An upright drive column stands in the open, with its output shaft coming out of the top. It needs a cover that sheds rain from its joints. Depths are below the column's cap, whose top face is the datum.

- Cap, housing and column are all 82 mm in diameter.
- To be covered: a 19 mm side opening at 30 mm, the column's joint at 42 mm and a row of flush screws at 47 mm. The joint has its own O-ring inside, and a rubber plug shuts the duct behind the side opening.
- Four countersunk M4 screws on Ø64 pass through cover and cap into the housing.
- The 28 mm shaft turns in the middle. A V-ring on it, 6 mm high in place and 37 mm across, runs on the cover. The turning part above starts 10 mm over the datum.
- Swinging instruments leave a radius of 65 mm free.
- 200 a year, IP65.

The V-ring settles the top: 10 mm less its 6 mm leaves a 4 mm plate. That is also thick enough to sink the M4 heads, so the running face stays flat. A 29 mm hole clears the shaft and lies well inside the V-ring's lip.

From the plate a skirt hangs down, 71 mm overall. Its rim is 67 mm below the datum, 25 mm under the joint and 20 mm under the screws' centres, so driven rain has to climb to reach them. The skirt is bored 82.3 mm and is 88 mm outside, a 2.85 mm wall that turns without chatter.

The gap round the column is only 0.15 mm. It can hold water by capillary action, so the hood sheds rain, and the joint's O-ring and the duct's plug behind it do the sealing.

It is bored from 6061 bar in one piece, with no seam to leak, and powder-coated with its seat and its whole bore masked. The column's own coat, some 0.08 mm, already takes half of the 0.15 mm gap; a second one in the bore would fill it, and the hood would not go on.

CAD program (CadQuery, mm):

```python
"""Rain hood, upright. The datum, the cap's top face, is at z = CAP_T, 8 mm over the origin."""

import cadquery as cq

CLEAR = {2.5: 2.9, 3: 3.4, 4: 4.5, 5: 5.5, 6: 6.6, 8: 9}
SUNK_HEAD = 2.24  # head of an ISO 10642 screw, in diameters
DRIVE_D = 82
CAP_T = 8
CAP_PCD = 64
COVER_TOP = 12
HOOD_D = 88
HOOD_H = 71
SHAFT_D = 28

bore, rim = DRIVE_D + 0.3, COVER_TOP - HOOD_H

cover = (
    cq.Workplane("XY", origin=(0, 0, rim))
    .circle(HOOD_D / 2)
    .extrude(HOOD_H)
    .cut(cq.Workplane("XY", origin=(0, 0, rim)).circle(bore / 2).extrude(CAP_T - rim))
    .faces(">Z")
    .workplane(origin=(0, 0, COVER_TOP))
    .hole(SHAFT_D + 1)
)

cover = cover.faces("<Z").edges().chamfer(0.5)
cover = cover.faces(">Z").edges(cq.selectors.RadiusNthSelector(-1)).chamfer(1.5)
cover = cover.edges(cq.selectors.RadiusNthSelector(0)).chamfer(0.3)

# Seats of the ISO 10642 screws
cover = (
    cover.faces(">Z")
    .workplane(origin=(0, 0, COVER_TOP))
    .polarArray(CAP_PCD / 2, 45, 360, 4)
    .cskHole(CLEAR[4], SUNK_HEAD * 4, 90, depth=COVER_TOP - CAP_T)
)

result = cover
```
